Design the seal under the encoder cover of a servo motor. The cover comes off for service. Washing water must not enter at the rim or along the screws, which lie inside the rim but outside the cover's hollow.

From the centre of the joint:

- Shield: flat seat in a round recess of 120.6 diameter, with a 75 diameter boss in the middle.
- Cover: flat face, 119.4 diameter. Its hollow stays within radius 54 and at least 8.5 from each screw's axis.
- Four M4 screws at (±37, ±37). Round each, the cover has a stop of 7.4 diameter that lands on the shield and holds the faces 1.2 apart.
- Heat from the motor, about 100 °C.
- 3,000 a year.

Water can follow a screw down through its clearance hole, so a plain ring at the rim would not be enough. The gasket is a ring 120 outside and 3 mm wide, with an eye joined to it round each screw.

Fluoro rubber withstands the heat. The shape is flat, so it is cut from 1.6 mm sheet with a steel-rule die. The stops close it to 1.2 mm, a squeeze of a quarter.

Each eye has a 9 mm hole, which leaves 0.8 mm round the stop for the rubber to spread. With 3 mm of rubber outside that hole, the eye reaches 7.5 mm from the screw and stays clear of the cover's hollow. The narrow section keeps the clamping force low for four M4 screws. Fillets of 1.5 mm join the eyes to the ring, so it does not tear there when handled.

The part in build123d (millimetres):

```python
"""Cover gasket. A narrow ring, with an eye round each screw."""

from build123d import *

COVER_SCREW = 37
COVER_SCREWS = [(i * COVER_SCREW, j * COVER_SCREW) for i in (-1, 1) for j in (-1, 1)]
GASKET_D = 120
GASKET_T = 1.6
GASKET_W = 3
GASKET_HOLE = 9

with BuildSketch() as window:
    Circle(GASKET_D / 2 - GASKET_W)
    with Locations(COVER_SCREWS):
        Circle(GASKET_HOLE / 2 + GASKET_W, mode=Mode.SUBTRACT)
    fillet([v for v in window.vertices() if abs(v.Y) > GASKET_W], GASKET_W / 2)
with BuildPart() as gasket:
    with BuildSketch():
        Circle(GASKET_D / 2)
        add(window.sketch, mode=Mode.SUBTRACT)
        with Locations(COVER_SCREWS):
            Circle(GASKET_HOLE / 2, mode=Mode.SUBTRACT)
    extrude(amount=GASKET_T)

result = gasket.part
```
